The front of a small wooden air chest, 24 mm wide and 35 mm high, has to be closed airtight at 1,000 Pa. Positions are to the right of and above its lower left corner. A brass whistle with a 9.35 mm spigot is carried at (10, 9), and a soft-faced valve disc, 10.6 mm across, shuts the whistle from inside by seating round that spigot. The valve's 1 mm rod passes out at (4, 4). Behind the front, a pocket round the whistle reaches up to 15 mm, and a feed channel 6 mm wide runs right from it at a height of 11 mm to an end centred at 20 mm; above them the wood is solid. The chest must also leak about 3 cm³/s on purpose, ahead of the valve. 150 are wanted each year.

The whistle is brass and must sit tight and square, so the cover is brass sheet too and the two can be soldered. At 1 mm it is stiff enough for 1,000 Pa and as thick as the spigot needs. It is laser-cut, then reamed and drilled.

The whistle's hole is 9.4, which leaves the valve disc a flat ring 0.6 wide to seat on. The rod's hole is 1.05: a gap of 0.025 all round leaks far less than the wanted bleed.

The bleed is a 0.4 hole at (20, 11), over the channel. At 1,000 Pa air leaves at 41 m/s, and 0.126 mm² x 0.6 x 41 m/s gives 3 cm³/s.

Three 2.2 screw holes climb from (4, 18) to (17, 30.5), in solid wood clear of the pocket and the channel. Shellac under the plate seals the rest. The plate is 23.8 wide, 0.2 short of the chest.

CAD program (CadQuery, mm):

```python
"""Chest cover, seen from outside: x to the right, y up, its inner face on z = 0.
The origin lies 36 to the right of the chest's lower left corner and 17.5 above it."""

import cadquery as cq

SEAM = 0.05  # the valve rod's play in its hole
BELLOWS_Z = 44.5
BELLOWS_H = 35
HINGE_X = -12
DUCT_UP = 6.5  # the feed channel lies that far under the middle of the chest's height
CHEST_X = -48
HEAD_X = -24
HEAD_BACK_X = -28
COVER_T, COVER_SCREWS = 1, [(-44, 45), (-37.5, 51), (-31, 57.5)]
BLEED_D = 0.4  # over the feed channel: the leak that is wanted ahead of the valve
WHISTLE_X = -38
WHISTLE_Z = 36
WHISTLE_SPIGOT_D = 9.4
ROD_D = 1
VALVE_X = -44
VALVE_Z = 31


def in_chest(x, z):
    return (x - HINGE_X, z - BELLOWS_Z)


cover = (
    cq.Workplane("XY")
    .moveTo(*in_chest((CHEST_X + HEAD_X - 0.2) / 2, BELLOWS_Z))
    .rect(HEAD_X - 0.2 - CHEST_X, BELLOWS_H)
    .extrude(COVER_T)
    .edges("|Z")
    .fillet(1)
    .faces(">Z")
    .workplane(origin=(0, 0, 0))
    .pushPoints([in_chest(WHISTLE_X, WHISTLE_Z)])
    .hole(WHISTLE_SPIGOT_D)
    .pushPoints([in_chest(VALVE_X, VALVE_Z)])
    .hole(ROD_D + SEAM)
    .pushPoints([in_chest(HEAD_BACK_X, BELLOWS_Z - DUCT_UP)])
    .hole(BLEED_D)
    .pushPoints([in_chest(*screw) for screw in COVER_SCREWS])
    .hole(2.2)
)

result = cover
```
